- Takes a servo's torque and springs a thin toothed sleeve oval through a flexible bearing.
- Datum: input end.
- Coupling: 8 mm h6 over 16 mm, with a 3 x 3 x 10 mm key.
- Shaft seal for a 9 mm track, 17.5 to 21.5 mm from the datum.
- Ball bearings: 10 x 22 x 6 mm at 26.5 to 32.5 mm, fitted from the input end; 6 x 17 x 6 mm at 50 to 56 mm.
- Flexible bearing: 30 mm bore, 6 mm wide, at 42.7 to 48.7 mm. Its bore must become an oval, 0.28 mm up and down in radius. In front of it the shaft must stay under 34 mm diameter.
- The oval must run true to both ball bearings within 0.005 mm.
- Grease must pass from one side of the oval to the other.
- 7,300 rpm; 1.4 N m at momentary overload; about 64 N of thrust either way.
- 1,500 a year.

Trueness decides the form: shaft and cam are one piece of 42CrMo4, turned from tempered bar. Journals, seal track and cam are then ground between the same centres. Strength is no issue. On the 6.2 mm left under the keyway, 1.4 N m gives 16 x 1,400 / (π x 6.2³) = 30 MPa.

- The cam is 30.02 mm, plus and minus 0.28 mm in radius, so the flexible bearing presses on lightly.
- A 32.5 mm flange stops that bearing in front. A groove behind takes a 28 mm retaining ring.
- The 9 mm seal track is hardened. It is smaller than the 10 mm journal, so the ball bearing passes without scratching it. Cones at both ends lead the seal and the bearing on.
- A 12.5 mm waist and an 8 mm collar give the ball bearings their shoulders.
- Six 4 mm holes through the cam pass grease and cut inertia.

The model, in build123d:

```python
"""Input shaft."""

import math
from build123d import *

EDGE = 0.2  # broken edge
LEAD = 0.3  # lead-in of seats and spigots
WAVE = 0.28  # the cam's lift on its long axis
INNER_W = 15.3
INNER_Z = 1.7
TRACK_D = 9  # smaller than the bearing's seat, so that the bearing passes it untouched
SPLINE_W = 6.5
SPLINE_Z = INNER_Z + INNER_W
CAM_D, CAM_W, CAM_Z = 30, 6, 16.2
CAM_TIGHT, JOURNAL_TIGHT, KEY_TIGHT = 0.02, 0.005, 0.02  # journals k5, keyway P9
CAM_FLANGE_D, CAM_FLANGE_T = 32.5, 0.8
CAM_BLANK_D, CAM_LEAD_D, CAM_LEAD = 31.2, 28.8, 0.7
CAM_HOLES, CAM_HOLE_D, CAM_HOLE_PCD = 6, 4, 20  # pass the grease and cut the inertia
NECK_D, NECK_L, CLIP_GROOVE_D, CLIP_GROOVE_W = 28, 2.1, 26.6, 1.6  # DIN 471
BACK_BEARING = (10, 22, 6)  # 6900
FRONT_BEARING = (6, 17, 6)  # 606
BACK_BEARING_Z = 0
WAIST_D, WAIST_BLEND, COLLAR_D, JOURNAL_RELIEF = 12.5, 1.2, 8, (1, 0.2)
STUB_D, STUB_L, SHAFT_END_Z = 8, 16, -26.5  # h6 input end
TRACK_LEAD_D, TRACK_LEAD = 8, 1.2  # the cones that open the seal's lip and lead the bearing on
KEY_W, KEY_L, KEY_DEPTH, KEY_FROM = 3, 10, 1.8, 3  # DIN 6885 form A
CENTRE_D, SHAFT_EDGE = 2, 0.5  # 60 degree centre holes
COVER_Z = SPLINE_Z + SPLINE_W


def turned(*corners):
    """Half the section of a turned piece. A corner is (diameter, z) or (diameter, z, chamfer); a negative chamfer is a radius."""
    with BuildSketch(Plane.XZ) as section:
        Polygon(*[(d / 2, z) for d, z, *_ in corners], align=None)
        for d, z, size in [c for c in corners if len(c) == 3]:
            corner = section.vertices().sort_by_distance((d / 2, z, 0))[0]
            chamfer(corner, size) if size > 0 else fillet(corner, -size)
    return section.sketch


def circle_of(pcd, count, first=0):
    """The (x, y) of evenly spaced holes."""
    turns = [math.radians(first + 360 * k / count) for k in range(count)]
    return [(pcd / 2 * math.cos(t), pcd / 2 * math.sin(t)) for t in turns]


def on_face(z, places, outward=1):
    """Places on the face at z, for holes that go in against its outward direction."""
    return Locations(*[Location((x, y, z), (0 if outward > 0 else 180, 0, 0)) for x, y in places])


JOURNAL_AT = BACK_BEARING_Z - SHAFT_END_Z
SHOULDER_AT = JOURNAL_AT + BACK_BEARING[2]
CAM_AT = CAM_Z - SHAFT_END_Z
GROOVE_AT = CAM_AT - CLIP_GROOVE_W
NECK_AT = GROOVE_AT - NECK_L
FLANGE_AT = CAM_AT + CAM_W
COLLAR_AT = COVER_Z - SHAFT_END_Z
SHAFT_L = COLLAR_AT + FRONT_BEARING[2]
CENTRE_DEPTH = CENTRE_D / 2 / math.tan(math.radians(30))
KEY_AT = KEY_FROM + KEY_L / 2
TRACK = [(TRACK_LEAD_D, STUB_L), (TRACK_D, STUB_L + TRACK_LEAD), (TRACK_D, JOURNAL_AT - TRACK_LEAD), (BACK_BEARING[0] + JOURNAL_TIGHT, JOURNAL_AT)]

back_d, front_d, cam_r = BACK_BEARING[0] + JOURNAL_TIGHT, FRONT_BEARING[0] + JOURNAL_TIGHT, (CAM_D + CAM_TIGHT) / 2
wide, deep = JOURNAL_RELIEF
face = FLANGE_AT + CAM_FLANGE_T
with BuildPart() as shaft:
    revolve(turned(
        (0, CENTRE_DEPTH), (CENTRE_D, 0), (STUB_D, 0, SHAFT_EDGE), *TRACK,
        (back_d, SHOULDER_AT - wide), (back_d - 2 * deep, SHOULDER_AT - wide), (back_d - 2 * deep, SHOULDER_AT),
        (WAIST_D, SHOULDER_AT, EDGE), (WAIST_D, NECK_AT, -WAIST_BLEND), (NECK_D, NECK_AT, SHAFT_EDGE), (NECK_D, GROOVE_AT),
        (CLIP_GROOVE_D, GROOVE_AT), (CLIP_GROOVE_D, CAM_AT), (CAM_LEAD_D, CAM_AT), (CAM_BLANK_D, CAM_AT + CAM_LEAD),
        (CAM_BLANK_D, FLANGE_AT), (CAM_FLANGE_D, FLANGE_AT), (CAM_FLANGE_D, face, EDGE),
        (COLLAR_D, face), (COLLAR_D, COLLAR_AT), (front_d - 2 * deep, COLLAR_AT), (front_d - 2 * deep, COLLAR_AT + wide),
        (front_d, COLLAR_AT + wide), (front_d, SHAFT_L, LEAD), (CENTRE_D, SHAFT_L), (0, SHAFT_L - CENTRE_DEPTH)), Axis.Z)
    with BuildSketch(Plane.XY.offset(CAM_AT)):  # the cam, ground last between the same centres as the journals
        Circle(CAM_FLANGE_D / 2)
        Ellipse(cam_r + WAVE, cam_r - WAVE, mode=Mode.SUBTRACT)
    extrude(amount=CAM_W, mode=Mode.SUBTRACT)
    with on_face(face, circle_of(CAM_HOLE_PCD, CAM_HOLES)):
        Hole(CAM_HOLE_D / 2, face - NECK_AT)
    with BuildSketch(Plane.YZ.offset(STUB_D / 2)):
        with Locations((0, KEY_AT)):
            SlotOverall(KEY_L, KEY_W - KEY_TIGHT, rotation=90)
    extrude(amount=-KEY_DEPTH, mode=Mode.SUBTRACT)

result = shaft.part
```
